Subject: the moving rod of the pallet truck's lift cylinder. Heights count from the cylinder's floor, with the forks down.

The rod stands on that floor at rest and rises 120 mm. Oil enters through a 6 mm hole in the floor, 18.5 mm off the axis. The barrel's bore is 50 mm, but its lowest 25 mm are relieved at a weld, and the piston must never go there. The piston is a separate ring from 28 to 48 mm, threaded M24 x 1.5, with an O-ring at its upper face. Above it the rod runs in a 40 mm lined bush and a wiper, at 187 to 212 mm.

A 20 mm cross pin at 237 mm lifts the forks, in a bush 23 mm outside and 30 mm long. The ceiling is at 404 mm, and fingers need 25 mm there at full lift.

The relief valve limits the push to 23.6 kN. 300 a year.

The rod has to be a bearing surface, a piston carrier and a stop at once, so it is turned in one piece from C45. It is ground to 39.92 mm and hard-chromed to 39.96, which suits the 40 mm bush and withstands dirt at the wiper.

A 21 mm foot stands on the cylinder's floor and holds the piston at 28 mm, 3 mm above the relieved length. It also leaves the oil hole open. Above the foot comes the M24 x 1.5 thread, then a shoulder at 48 mm. The piston pushes on that shoulder, so the thread doesn't carry the lift, and the O-ring is squeezed there.

The cross hole is reamed to 23 mm. The pin is pushed from below, where the rod is solid, so 7.5 mm of metal above the hole is enough. The top ends at 256 mm, which leaves 28 mm under the ceiling at full lift.

The model, in CadQuery:

```python
"""Plunger. Drawn as ground: the chrome brings it to 39.96. Its foot stands on the base and keeps the piston above the weld."""

import cadquery as cq

PLAY = 0.04  # off turned pins that turn or slide
LEAD = 0.5  # chamfer at the mouths of reamed holes and seats
SIDES = (-1, 1)  # right, left
BUSH = 23
RAM_FOOT = 232
RAM_HEAD = 503
RAM_D = 40
CHROME = 0.02
RAM_NOSE = 20  # the forks' ribs beside the rod end this far above the pin, and the rod 1 lower; fully raised, it stays 28 under the ceiling, where a finger needs 25 (ISO 13854)
BARREL_SEAT = (63.7, 4)
BLOCK_TOP = 38
PISTON_Z = (28, 48)
PISTON_THREAD = 24
BARREL_Z = RAM_FOOT + BLOCK_TOP - BARREL_SEAT[1]


def countersink(point, axis, d):
    """A lead-in cutter at the point, for a hole whose mouth faces along the axis."""
    return cq.Workplane(obj=cq.Solid.makeCone(d / 2 + LEAD, d / 2 - LEAD, 2 * LEAD, pnt=cq.Vector(*point), dir=cq.Vector(*axis) * -1))


r, top, stud, (low, seat) = (RAM_D - PLAY) / 2 - CHROME, RAM_HEAD - BARREL_Z + RAM_NOSE - 1, PISTON_THREAD / 2, PISTON_Z
foot = stud - 1.5
pin_z = RAM_HEAD - BARREL_Z

plunger = (
    cq.Workplane("XZ")
    .polyline([(0, 0), (foot - 1, 0), (foot, 1), (foot, low - 1.5), (stud, low), (stud, seat - 3.15), (stud - 1.2, seat - 3.15), (stud - 1.2, seat), (r, seat), (r, top - 4), (r - 1.5, top), (0, top)])
    .close()
    .revolve(360, (0, 0, 0), (0, 1, 0))
)
plunger = plunger.cut(cq.Workplane("XZ", origin=(0, 0, pin_z)).circle(BUSH / 2).extrude(RAM_D, both=True))
for s in SIDES:
    plunger = plunger.cut(countersink((0, s * r, pin_z), (0, s, 0), BUSH))

result = plunger
```
